Please draw the plate that a drone's camera is bolted up against. It gives a flat seat under the belly and stops a loose leg screw from falling out.

Datum: the craft's centre, nose toward -y. The plate's upper face lies on four metal leg caps, each 8 mm wide, at x ±83 and y from ±47 to ±71. Four M4 studs come down through it at x ±83, y ±52, with washers and nuts below. The camera, 3 kg, hangs from the same studs, so in flight and in a 3 g landing the plate is only squeezed. The leg screws, with heads 7.6 mm across, sit at x ±83, y ±78. An M16 threaded socket for the camera's lead comes down at y -99 and should end flush with the lower face, 2 mm below the caps.

Leg tubes at y ±65 dip through the plate's level beyond x ±108. Rain and mud are normal. 200 a year.

The studs carry the camera, so this plate needs to be flat, light and indifferent to wet, but not strong. Phenolic laminate 2 mm thick does that and brings the M16 socket flush with its lower face. It is routed from sheet, with no tooling.

A plain disc of 230 mm is enough. The leg screws sit 114 mm from the centre, so its 115 mm radius reaches under just over half of each head, which is enough to catch a loose one. At the tubes' line, y 65, the edge is at x 95, so the disc stays clear of the legs, which dip at x 108.

Four 4.5 mm holes pass the M4 studs. The socket gets an 18 mm hole, 1 mm clear all round, so the plate never loads it sideways; 7 mm of laminate remains outside that hole.

The part in FreeCAD (millimetres):

```python
"""Belly plate."""

import FreeCAD as App
import Part
from FreeCAD import Vector

M4_CLEAR = 4.5
ARCH_Y = 65
STUD_X = 83
CLAMP_SCREW = 13
FEET = [(sx, sy) for sy in (1, -1) for sx in (1, -1)]
STUDS = [(sx * STUD_X, sy * (ARCH_Y - CLAMP_SCREW)) for sx, sy in FEET]
BELLY_PLATE_D = 230
PAYLOAD_Y = -99
PAYLOAD_WAY = 18
SHEET = 2

plate = Part.makeCylinder(BELLY_PLATE_D / 2, SHEET)
holes = [Part.makeCylinder(M4_CLEAR / 2, SHEET + 2, Vector(x, y, -1)) for x, y in STUDS]
holes.append(Part.makeCylinder(PAYLOAD_WAY / 2, SHEET + 2, Vector(0, PAYLOAD_Y, -1)))

result = plate.cut(holes)
Part.show(result)
```
